This ring on a thermostat's setting shaft limits how far the shaft can turn.

- Datum: the shaft's axis. The shaft has a knurled steel seat, 6.4 mm across and 1.5 mm high, above a shoulder.
- A fixed steel stop stands beside the shaft. It is 3 mm wide, and its inner face is 4.7 mm and its outer face 5.9 mm from the axis. It rises 2 mm above the shoulder.
- The shaft must turn 270 degrees between the stop's two edges.
- In assembly the shaft and ring pass through an opening 12 mm wide, centred on the axis.
- Users may force the shaft against the stop with 0.2 N·m. The ring must not slip.
- Volume: 3,000 a year.

The ring has to grip a knurled steel seat, so it should be the softer metal. In C260 brass the knurl bites as the ring is pressed on. The bore is reamed to 6.35 mm, 0.05 mm under the seat. The flat outline is laser-cut from 1.5 mm sheet, matching the seat's height.

The ring is 9 mm across and passes the stop with 0.2 mm to spare. A nose in one quadrant reaches 5.8 mm, which still clears the 12 mm opening.

The nose's two flanks lie 1.5 mm off the axis, half the stop's width. Each therefore meets its edge of the stop flat, and the two contacts are 270 degrees apart.

The overlap is 0.9 mm. At 0.2 N·m the force is 39 N, and 39 / (0.9 x 1.5) = 29 MPa of bearing pressure, which brass takes easily.

The model, in CadQuery:

```python
"""Stop key."""

import cadquery as cq

STOP_W = 3
KEY_D = 9
KEY_T = 1.5
KEY_BORE = 6.35
KEY_REACH = 5.8


def key_flat(bore=KEY_BORE):
    """A ring with a nose whose flanks meet the stop's edges flat, three quarters of a turn apart."""
    nose_c = (STOP_W + KEY_REACH) / 2
    return (
        cq.Sketch()
        .push([(nose_c, nose_c)])
        .rect(KEY_REACH, KEY_REACH)
        .reset()
        .circle(KEY_REACH, mode="i")
        .circle(KEY_D / 2)
        .circle(bore / 2, mode="s")
        .clean()
    )


flat = key_flat()
t = KEY_T

result = cq.Workplane("XY").placeSketch(flat).extrude(t)
```
